In an underwater gripper, a push rod works two jaws through four links. This part joins rod and links.
- Datum: the middle of the rod's crosshead, 14.3 mm wide, with a 10 mm cross hole.
- On each side it passes a slot 10.2 mm wide in a fixed cheek that ends 14.7 mm out. It strikes the slot's end at full opening.
- Beyond, on each side, are two bronze links with 8 mm holes. Each is 2.66 mm thick; they start at 15.0 and 17.8 mm. They must swing freely.
- An M5 screw with washers and a nut holds the stack together.
- Load: 2,400 N from the rod, shared by both ends.
- Sea water and grit; 12 needed yearly.

The links must stay free while the screw is tight. So the part is a sleeve, 41.2 mm long, and the washers clamp its ends. Each pair of links keeps about 0.6 mm of side play.

Each end carries 1,200 N some 10.6 mm outside the crosshead, a moment of 12.7 Nm. An 8 mm sleeve with a hole for the M5 would see over 300 MPa and yield. I therefore keep the middle at 9.96 mm as far as the cheeks' outer faces. With the 5.2 mm bore the stress is about 140 MPa, within the yield of 316. The ends step down to 7.94 mm for the links, where the moment is small.

It is turned from 316 bar, which stands sea water, and drilled from both ends because the bore is long and narrow.

CAD program (build123d, mm):

```python
"""Cross sleeve."""

from math import radians, sin, tan
from build123d import *

PIN_BORE = 5.2
CHEEK_OUT = 14.7
PIVOT_D = 10
PIN_D = 8
LINK_T = 2.66
LINK_LAYERS = (15, 17.8)


def eased(points, closed):
    """Lines and arcs through (point, radius) corners; a negative radius is a chamfer."""
    runs = []
    for i, (p, r) in enumerate(points):
        if not r:
            runs.append([p])
            continue
        a, b = ((points[k % len(points)][0] - p).normalized() for k in (i - 1, i + 1))
        turn = radians(a.get_angle(b)) / 2
        middle = [p + (a + b).normalized() * (r / sin(turn) - r)] if r > 0 else []
        reach = r / tan(turn) if r > 0 else -r
        runs.append([p + a * reach, *middle, p + b * reach])
    edges = []
    for run, after in zip(runs, runs[1:] + [runs[0] if closed else None]):
        if len(run) > 1:
            edges.append(Edge.make_three_point_arc(*run) if len(run) == 3 else Edge.make_line(*run))
        if after and (after[0] - run[-1]).length > 1e-6:
            edges.append(Edge.make_line(run[-1], after[0]))
    return edges


def outline(points):
    """A face through corners (x, y) or (x, y, radius), facing +Z."""
    if sum(a[0] * b[1] - b[0] * a[1] for a, b in zip(points, points[1:] + points[:1])) < 0:
        points = points[::-1]
    return Face(Wire(eased([(Vector(p[0], p[1]), p[2] if len(p) > 2 else 0) for p in points], True)))


def half(points):
    """The half section (radius, z) of a round piece."""
    return Plane.XZ * outline(points)


def bore(bores):
    """Cuts the holes in the part that is being built."""
    for b in bores:
        r, core = b.d / 2, b.drill_d / 2
        points = [(0, 0), *([(b.sink / 2, 0), (r, r - b.sink / 2)] if b.sink else [(r, 0)]), (r, -b.depth)]
        if b.drill_depth > b.depth:
            points += [(core, -b.depth), (core, -b.drill_depth)]
        points.append((0, -b.drill_depth - (0 if b.through or b.kind == "flat" else core / tan(radians(59)))))
        with Locations(*b.places):
            add(Solid.revolve(half(points), 360, Axis.Z), mode=Mode.SUBTRACT)


LINK_OUT = [h + LINK_T + 0.14 for h in LINK_LAYERS]
PIN_R = PIN_D / 2 - 0.031
CROSS_SLEEVE = [(PIN_BORE / 2, -LINK_OUT[1]), (PIN_R, -LINK_OUT[1], -0.3), (PIN_R, -CHEEK_OUT), (PIVOT_D / 2 - 0.02, -CHEEK_OUT, -0.3),
                (PIVOT_D / 2 - 0.02, CHEEK_OUT, -0.3), (PIN_R, CHEEK_OUT), (PIN_R, LINK_OUT[1], -0.3), (PIN_BORE / 2, LINK_OUT[1])]
profile = CROSS_SLEEVE
holes = ()

with BuildPart() as piece:
    revolve(half(profile), Axis.Z)
    bore(holes)

result = piece.part
```
